Where a drilling machine's lift screw leaves its gear case, oil must stay in and a bearing must stay up. One flange under the case does both.
- The case has a flat underside, which is the datum. Up to 80 mm from the screw's axis it is free.
- The screw is vertical and 30 mm thick here. It turns at about 200 rpm, in both directions.
- A ball bearing, 55 mm outside and 13 mm wide, lies in the case with its lower face level with the underside. Its outer ring must not drop out.
- The shaft seal is 30 x 47 x 7 mm and must not touch the bearing.
- The arm's weight hangs on a thrust bearing higher up, so none of it reaches the flange.
- The case holds one litre of oil. Build rate: 120 a year.

With no lifting load to carry, this is a plain disc, and everything on it is round. I turn it from continuous-cast iron bar, which needs no pattern.

The seal is pressed in from the top, into a seat 8 mm deep. The seal is 7 mm wide, so 1 mm stays free between it and the bearing. Under the seat a lip 7 mm thick keeps the seal from being pushed out. The lip's bore is 31 mm and, once the flange is centred, clears the turning screw by 0.5 mm all round. Together they make the flange 15 mm thick.

The seat is 47 mm wide and the bearing 55. The ring of flat face between them lies under the bearing's outer ring and holds it up.

Six M8 screws on a 100 mm circle press the joint together outside the bearing's bore. Oil that comes down through the bearing reaches this joint too, and bare iron on iron would weep, so a film of sealing compound goes on the flat face, outside the bearing. At 130 mm outside, 10.5 mm of iron is left beyond their holes.

Nothing on the disc centres it. The screws' holes are 9 mm, so it can sit 0.5 mm to one side: the lip would then rub on the turning screw, and the seal, which bears about 0.2 mm, would leak. So the flange is fitted on the bench, before the case goes over the lift screw. A stepped mandrel, a close sliding fit in the lip's 31 mm and the bearing's 30 mm, is pushed up from below and stays there until the six screws are tight.

The model, in build123d:

```python
"""Screw flange."""

import math
from functools import cache
from build123d import *

def toward(start, length, angle):
    """The point that lies so far from start, at that angle."""
    return (start[0] + length * math.cos(math.radians(angle)), start[1] + length * math.sin(math.radians(angle)))


def circle_of(count, radius, start=0, centre=(0, 0)):
    return [toward(centre, radius, start + 360 * k / count) for k in range(count)]


TIGHT = 0.04
CLEAR = {3: 3.4, 4: 4.5, 5: 5.5, 6: 6.6, 8: 9, 10: 11, 12: 13.5, 16: 17.5, 24: 26}
FLANGE_D = 130
SCREW_FLANGE_SCREWS = circle_of(6, 50)
CUT = Mode.SUBTRACT
WAYS = {"+X": (1, 0, 0), "-X": (-1, 0, 0), "+Y": (0, 1, 0), "-Y": (0, -1, 0), "+Z": (0, 0, 1), "-Z": (0, 0, -1)}


@cache
def across(axis, at):
    """The sketch plane square to an axis. Its coordinates are y, z for X; x, z for Y; x, y for Z."""
    return {"X": Plane.YZ.offset(at), "Y": Plane.XZ.offset(-at), "Z": Plane.XY.offset(at)}[axis]


def outline(corners):
    """A polygon; a corner's third number is its radius."""
    with BuildSketch() as sketch:
        points = [c[:2] for c in corners]
        clockwise = sum((b[0] - a[0]) * (b[1] + a[1]) for a, b in zip(points, points[1:] + points[:1])) > 0
        Polygon(*(points[::-1] if clockwise else points), align=None)
        for radius in sorted({c[2] for c in corners if len(c) > 2 and c[2]}):
            fillet([at for at in sketch.vertices() if any(c[2:] == (radius,) and math.dist(c[:2], (at.X, at.Y)) < 0.001 for c in corners)], radius)
    return sketch.sketch


def prism(section, axis, start, end, mode=Mode.ADD, at=((0, 0),)):
    """Extrudes an outline or a sketch along an axis, at each of the places."""
    sketch = outline(section) if isinstance(section, list) else section
    extrude([face for spot in at for face in (across(axis, start) * Pos(*spot) * sketch).faces()], end - start, dir=WAYS["+" + axis], mode=mode)


@cache
def disc(d):
    with BuildSketch() as sketch:
        Circle(d / 2)
    return sketch.face()


def boss(d, axis, start, end, at=((0, 0),), mode=Mode.ADD):
    prism(disc(d), axis, start, end, mode, at)


def holes(d, axis, start, end, at=((0, 0),)):
    boss(d, axis, start, end, at, CUT)


def turned(profile, mode=Mode.ADD, place=Location()):
    """Revolves a closed profile of (r, z) about the place's z."""
    revolve((place * (Plane.XZ * outline(profile))).faces(), Axis.Z.located(place), mode=mode)


def stepped(start, *steps, lead=0.5):
    """The profile of a shaft or bore from (diameter, end) steps, with a lead-in at both ends."""
    corners, z = [], start
    for d, end in steps:
        corners += [(d / 2, z), (d / 2, end)]
        z = end
    if lead:
        first, last = corners[0][0], corners[-1][0]
        corners = [(first - lead, start), (first, start + abs(lead)), *corners[1:-1], (last, z - abs(lead)), (last - lead, z)]
    return [(0, start), *corners, (0, z)]


def bored(start, *steps, place=Location(), lead=0.5):
    turned(stepped(start, *steps, lead=-lead), CUT, place)


with BuildPart() as flange:
    turned(stepped(-15, (FLANGE_D, 0), lead=1.5))
    bored(-15, (31, -8), (47 - TIGHT, 0))
    holes(CLEAR[8], "Z", -15, 0, SCREW_FLANGE_SCREWS)

result = flange.part
```
